Outdoors, wind across a microphone's sound hole makes a roar that drowns speech. Design the piece that sits over the hole in a head-worn pod.

- It goes into an oval seat, 4.4 x 8.0 mm and 1.2 mm deep, with a flat floor.
- The 2.4 mm sound hole opens in that floor, 0.8 mm from the seat's centre along its length.
- Speech has to pass almost unhindered.
- Rain and sweat will wet it, and it must dry out again.
- Caps and hair brush over it, so there should be no edges to catch.

Two go on each product: 60,000 a year.

Wind noise comes from turbulence right at the hole, so the air there has to be still while sound gets through. Open-cell foam does that. Reticulated polyurethane has no cell walls, so it also lets water out.

The plug fills the 4.4 x 8 mm seat and is glued in. It stands 1.9 mm above the surface, which puts 3.1 mm of foam over the hole at the middle instead of the seat's 1.2 mm. The top is a smooth dome that meets the surface all round, so hair and caps slide over it.

A die-cut disc would be simpler, but it would leave a sharp rim. The foam is hot-pressed to the dome, only lightly, so that the cells stay open.

The part in CadQuery (millimetres):

```python
"""Wind cover."""

import cadquery as cq

COVER_W = 4.4
COVER_L = 8
COVER_PROUD = 1.9
COVER_SUNK = 1.2

cover = (
    cq.Workplane("XZ")
    .moveTo(COVER_W / 2, 0)
    .ellipseArc(COVER_W / 2, COVER_PROUD, 0, 90)
    .lineTo(0, -COVER_SUNK)
    .lineTo(COVER_W / 2, -COVER_SUNK)
    .close()
    .revolve(360, (0, 0, 0), (0, 1, 0))
)

stretch = cq.Matrix([[1, 0, 0, 0], [0, COVER_L / COVER_W, 0, 0], [0, 0, 1, 0]])
result = cq.Workplane(obj=cover.val().transformGeometry(stretch))  # drawn out to an oval
```
